Heat from a rover's electronics reaches a bearing block on each side and must go on to the body's outer shell. This part bridges the gap.

Datum: shaft axis, at the block's outboard face; y outboard, z up, mm.

- Block: flat face, 19 radius above the axis; M3 threads at x ±22, z −8.
- A 19 mm shaft already stands through the block when the part is fitted from above.
- The block's bearing, 30 across and flush with the face, must be kept from sliding out.
- Shell: its flank leans inward 28.3° from vertical, with its outer face passing y 16, z 21.5; sheet 1.21 thick.
- A soft pad, 60 x 30 x 3, squeezed to 2.4, lies between part and shell.
- Heat: 6 W, with no more than 15 K along the part.
- Six a year.

With 15 K to spend on 6 W, conductivity picks the material. From the block's crown to the pad's middle the heat travels 41 mm. A strap 64 mm wide and 1.52 mm thick in nearly pure 1050 aluminium takes 0.041 / (230 x 97 x 10⁻⁶) x 6 = 11 K. In 5052 it would be 18 K, too much.

The 11 K counts on the block to carry the heat up to its crown. A dry joint is pressed only around the screws; if all the heat came in there, it would first climb the legs, together 38 mm wide, and the drop would be 21 K, which is 6 K too much. So the block's face gets a thin film of thermal compound, kept off the bearing, before the part is screwed on. The heat then crosses all over the face, up to the crown. A film 0.1 mm thick, of 1 W/mK, over the joint's 7 cm² adds 0.0001 / (1 x 7 x 10⁻⁴) x 6 = 0.9 K, which makes 12 K in all. The part is lowered clear of the face and only then pressed on, or it would wipe compound into the bearing.

The part is laser-cut and folded once, by 28.3°, so that its upper 36 mm lies parallel to the shell and gives the pad an even squeeze. The bend sits at z 41, where the pad's 2.4 mm and the sheet just fit.

The lower end is a fork, since the shaft is already in place. Its slot is 26 mm wide: 3.5 mm clear of the shaft on each side, yet 2 mm inside the bearing's edge, so the fork also shuts the bearing in. Each leg is 19 mm wide and takes one M3 screw.

CAD program (CadQuery, mm):

```python
"""Heat strap. Drawn on the right side; its fork goes down over the half-shaft.

y counts from the rover's middle, so the brief's datum lies at y 121; x and z are the brief's.
"""

import math
import cadquery as cq

SIDES = (-1, 1)  # the two ways along x
CLEAR = {2: 2.4, 2.5: 2.9, 3: 3.4, 4: 4.8}  # clearance holes by thread, ISO 273; this part takes M3
BLOCK_Y = 109
BLOCK_T = 12
BLOCK_FOOT = -16
CREASE = (95, 99.5)
WAIST = (137, 21.5)
SIDE_Y = WAIST[0]
SHEET = 1.21
STRAP_W, STRAP_T, STRAP_L, STRAP_SLOT, STRAP_SCREWS = 64, 1.52, 36, 26, [(s * 22, -8) for s in SIDES]
GAP_PAD = (60, 30, 3)
GAP_PAD_SQUEEZE = 0.6


def sin(a):
    return math.sin(math.radians(a))


def cos(a):
    return math.cos(math.radians(a))


FLANK_ANGLE = math.degrees(math.atan2(WAIST[0] - CREASE[0], CREASE[1] - WAIST[1]))
STRAP_Y = BLOCK_Y + BLOCK_T + STRAP_T  # the joint gets thermal compound, in a film too thin to draw
FLANK_Y = STRAP_Y + (SHEET + GAP_PAD[2] - GAP_PAD_SQUEEZE) / cos(FLANK_ANGLE)
STRAP_KNEE = CREASE[1] + (WAIST[1] - CREASE[1]) * (FLANK_Y - CREASE[0]) / (WAIST[0] - CREASE[0])
STRAP_LINE = [(STRAP_Y, BLOCK_FOOT), (STRAP_Y, STRAP_KNEE), (STRAP_Y - STRAP_L * sin(FLANK_ANGLE), STRAP_KNEE + STRAP_L * cos(FLANK_ANGLE))]

top_y, top_z = STRAP_LINE[-1]
inner_knee = (STRAP_Y - STRAP_T, STRAP_KNEE - STRAP_T * math.tan(math.radians(FLANK_ANGLE / 2)))
inner_line = [
    (STRAP_Y - STRAP_T, BLOCK_FOOT),
    inner_knee,
    (top_y - STRAP_T * cos(FLANK_ANGLE), top_z - STRAP_T * sin(FLANK_ANGLE)),
]

# the bent sheet, with an inside radius of its thickness
strap = (
    cq.Workplane("YZ")
    .polyline(STRAP_LINE + inner_line[::-1])
    .close()
    .extrude(STRAP_W / 2, both=True)
)
strap = strap.edges("|X").edges(cq.selectors.NearestToPointSelector((0, STRAP_Y, STRAP_KNEE))).fillet(2 * STRAP_T)
strap = strap.edges("|X").edges(cq.selectors.NearestToPointSelector((0, *inner_knee))).fillet(STRAP_T)

# the fork's slot, open at the foot, and the screw holes
slot = (
    cq.Workplane("XZ")
    .center(0, BLOCK_FOOT)
    .slot2D(-2 * BLOCK_FOOT + STRAP_SLOT, STRAP_SLOT, 90)
    .extrude(-SIDE_Y)
)
holes = cq.Workplane("XZ").pushPoints(STRAP_SCREWS).circle(CLEAR[3] / 2).extrude(-SIDE_Y)

result = strap.cut(slot).cut(holes)
```
